This part carries a 48-port patch panel in a 19-inch rack. Datum: centre of its front face, X across, Y up.

- Rack: 482.6 x 88.1 mm outline, M6 screws on 465.1 x 76.2 mm. All behind the ears passes a 450 mm opening.
- Eight port modules centre on X ±54.5 and ±163.5, Y ±22.225. Through the part, each passes a jack group 92.1 x 16.3 mm, centred 1.75 below the module's centre, and two 4.7 mm bosses at ±48.7 mm on its centre line.
- Behind, each module has a cover 108.8 x 39.2 mm standing on the part.
- A stiffening strip 434 mm long and 1.21 mm thick stands on the back along Y = 0.

Wire punching pushes 150 N forward, 14.3 mm above or below any module's centre. A cord pulls a jack forward with 50 N. Indoor use; 20,000 a year.

The part is a beam between rack screws 465 mm apart, full of holes. 150 N at the middle gives 150 x 465 / 4 = 17,400 N·mm, too much for a flat sheet, so the long edges fold back to 14 mm overall. The covers leave 2.2 mm at each edge: 1.52 mm of steel and 0.7 mm of air.

I use DC01, 1.52 mm, stamped in a progressive die and powder coated once the strip is welded on.

The jacks stand too close for steel between them, so each module gets one window, 92.9 x 16.8 mm, with a 5.2 mm high slot running out at both ends for the bosses. That leaves 0.25 mm around the bosses and 6.4 mm of steel between neighbouring windows.

The folded body is 436 mm long, which clears the 450 mm opening. Reliefs 2.5 mm wide separate the folds from the flat ears. The rack slots are 10.5 x 7 mm, giving M6 screws sideways room.

The part in CadQuery (millimetres):

```python
"""Faceplate."""

import cadquery as cq

UNIT = 44.45
PANEL_W, PANEL_H, PANEL_R = 482.6, 2 * UNIT - 0.8, 2.5
RACK_HOLES, EAR_SLOT = (465.1, 76.2), (10.5, 7)
PLATE_T = 1.52
FLANGE_H, FLANGE_R, BEND_R = 14, 1.5, 0.8
RELIEF_W, RELIEF_DEPTH = 2.5, 3.1
PLATE_PLAY, PUNCH_R = 0.25, 0.8  # round what passes through the plate
COLUMNS, ROWS, PORTS = 4, 2, 6
MODULE_PITCH, PORT_PITCH = 109, 15.4
BODY_W = COLUMNS * MODULE_PITCH
SCREW_X = 48.7
BOSS_D = 4.7
JACK_H = 16.3
JACK_Y = -1.75
ABOVE = (True, True, False)


def plate_window():
    """Passes six jacks and the bezel's two bosses."""
    boss_slot_h = BOSS_D + 2 * PLATE_PLAY
    bosses = cq.Workplane().slot2D(2 * SCREW_X + boss_slot_h, boss_slot_h).extrude(PLATE_T)
    return (
        cq.Workplane()
        .center(0, JACK_Y)
        .rect(PORTS * PORT_PITCH + 2 * PLATE_PLAY, JACK_H + 2 * PLATE_PLAY)
        .extrude(PLATE_T)
        .edges("|Z")
        .fillet(PUNCH_R / 2)
        .union(bosses)
    )


channel_inside = (
    cq.Workplane(origin=(0, 0, PLATE_T))
    .box(BODY_W, PANEL_H - 2 * PLATE_T, FLANGE_H, centered=ABOVE)
    .edges("|X and <Z")
    .fillet(BEND_R)
)
channel = (
    cq.Workplane()
    .box(BODY_W, PANEL_H, FLANGE_H, centered=ABOVE)
    .edges("|X and <Z")
    .fillet(BEND_R + PLATE_T)
    .cut(channel_inside)
    .edges("|Y and >Z")
    .fillet(FLANGE_R)
)

reliefs = (
    cq.Workplane()
    .rarray(BODY_W + RELIEF_W, PANEL_H, 2, 2)
    .slot2D(2 * RELIEF_DEPTH, RELIEF_W, 90)
    .extrude(PLATE_T)
)
rack_slots = cq.Workplane().rarray(*RACK_HOLES, 2, 2).slot2D(*EAR_SLOT).extrude(PLATE_T)
ears = (
    cq.Workplane()
    .box(PANEL_W, PANEL_H, PLATE_T, centered=ABOVE)
    .edges("|Z")
    .fillet(PANEL_R)
    .cut(cq.Workplane().box(BODY_W, PANEL_H, PLATE_T, centered=ABOVE))
    .cut(reliefs)
    .cut(rack_slots)
)

window = plate_window().val()
windows = (
    cq.Workplane()
    .rarray(MODULE_PITCH, UNIT, COLUMNS, ROWS)
    .eachpoint(lambda loc: window.moved(loc))
)

result = channel.union(ears).cut(windows)
```
